- Dry housing for a pan-and-tilt camera in an underwater vehicle's nose; 10 a year.
- Datum: the face the dome lies on, z aft.
- Dome: acrylic, with a flange of 104 mm outside and 86 inside. A ring holds it by six M3 screws at radius 56, every 60 degrees from 0.
- Bracket: a clamp of 96 mm bore from z = 8 to 39. Its front face takes blows of 1,250 N from ahead; a 3 mm pin at radius 56, 90 degrees, stops rolling.
- Camera frame: 84 mm across, reaches aft to z = 72.
- Rear cap: spigot 20 mm long from z = 92, O-rings standing 88 mm across for an 87 bore; three M3 screws at z = 87.5 (30, 150, 270 degrees).
- Outside pressure 4.5 bar, fresh and salt water.

Both seals need turned faces, and salt water asks for a protected metal: aluminium 6061-T6, turned, drilled and hard anodised.

The body is 96 mm outside to suit the clamp and 86 inside, so the 84 mm frame slides in. At the rear the bore opens to 87 for the O-rings, which leaves 4.5 mm of wall: 0.45 x 48 / 4.5 = 4.8 MPa. The last 6.5 mm open further, to 89, so the O-rings pass the screw holes unharmed.

A front flange of 120 x 8 mm does three jobs. It takes the dome's six M3 threads. It carries a face groove, 2 mm deep for a 2.5 mm cord, under the dome's flange. Its back bears on the bracket, so a blow passes to the frame and not through the clamp's friction; the shear at its root, where the groove leaves 6 mm, is 1,250 / (π x 96 x 6) = 0.7 MPa. The pin's hole lies midway between two screws.

CAD program (build123d, mm):

```python
"""Camera tube."""

import math
from build123d import *

UP = (Align.CENTER, Align.CENTER, Align.MIN)
CLEAR = {2: 2.4, 3: 3.4, 4: 4.5, 5: 5.5, 6: 6.6, 8: 9, 10: 10.2}  # clearance holes


def polar(radius, angles):
    return [(radius * math.cos(math.radians(a)), radius * math.sin(math.radians(a))) for a in angles]


def lathe_section(outside, inside=()):
    """The half section of a turned piece from its outside and its bore, both as (r, z) with z rising."""
    with BuildSketch(Plane.XZ) as section:
        Polygon(*outside, *reversed(inside or [(0, outside[0][1]), (0, outside[-1][1])]), align=None)
    return section.sketch


CAMERA_D = 96
SEAL_RELIEF = 1


def radial(radius, z, angles):
    """Places on a round face; z points outward."""
    return [Plane((x, y, z), (0, 0, 1), (x, y, 0)) for x, y in polar(radius, angles)]


def seal_bore(bore, raw, land, depth):
    """One end of a tube's inside, with a lead-in of 20 degrees for the O-rings."""
    mouth = bore / 2 + SEAL_RELIEF
    return [(mouth + 0.5, 0), (mouth, 0.5), (mouth, land), (bore / 2, land + 2.75 * SEAL_RELIEF), (bore / 2, depth), (raw / 2, depth + 2)]


CAMERA_L = 92
CAMERA_RAW = 86
CAMERA_BORE = 87
CAMERA_FLANGE_D = 120
CAMERA_FLANGE_T = 8
DOME_SCREWS, DOME_SEAL_D, DOME_GROOVE = polar(56, range(0, 360, 60)), 95, (3.4, 2)  # mean diameter, width and depth
CAMERA_PIN = (0, 56)
CAMERA_PIN_D = 3
CAMERA_SPIGOT = 20
CAMERA_SCREW_Z = 4.5
CAMERA_SCREW_ANGLES = [30, 150, 270]
CAMERA_LAND = 6.5
CAMERA_OUTSIDE = [(CAMERA_FLANGE_D / 2, 0), (CAMERA_FLANGE_D / 2, CAMERA_FLANGE_T), (CAMERA_D / 2, CAMERA_FLANGE_T), (CAMERA_D / 2, CAMERA_L - 0.5), (CAMERA_D / 2 - 0.5, CAMERA_L)]
CAMERA_END = seal_bore(CAMERA_BORE, CAMERA_RAW, CAMERA_LAND, CAMERA_SPIGOT + 2)

with BuildPart() as tube:
    revolve(lathe_section(CAMERA_OUTSIDE, [(CAMERA_RAW / 2, 0)] + [(r, CAMERA_L - z) for r, z in reversed(CAMERA_END)]), Axis.Z)
    with BuildSketch():
        Circle((DOME_SEAL_D + DOME_GROOVE[0]) / 2)
        Circle((DOME_SEAL_D - DOME_GROOVE[0]) / 2, mode=Mode.SUBTRACT)
    extrude(amount=DOME_GROOVE[1], mode=Mode.SUBTRACT)
    with Locations(*DOME_SCREWS):
        Cylinder(1.5, CAMERA_FLANGE_T, align=UP, mode=Mode.SUBTRACT)
    with Locations(CAMERA_PIN):
        Cylinder(CAMERA_PIN_D / 2, CAMERA_FLANGE_T, align=UP, mode=Mode.SUBTRACT)
    with Locations(*radial(CAMERA_D / 2, CAMERA_L - CAMERA_SCREW_Z, CAMERA_SCREW_ANGLES)):
        Hole(CLEAR[3] / 2, 7)

result = tube.part
```
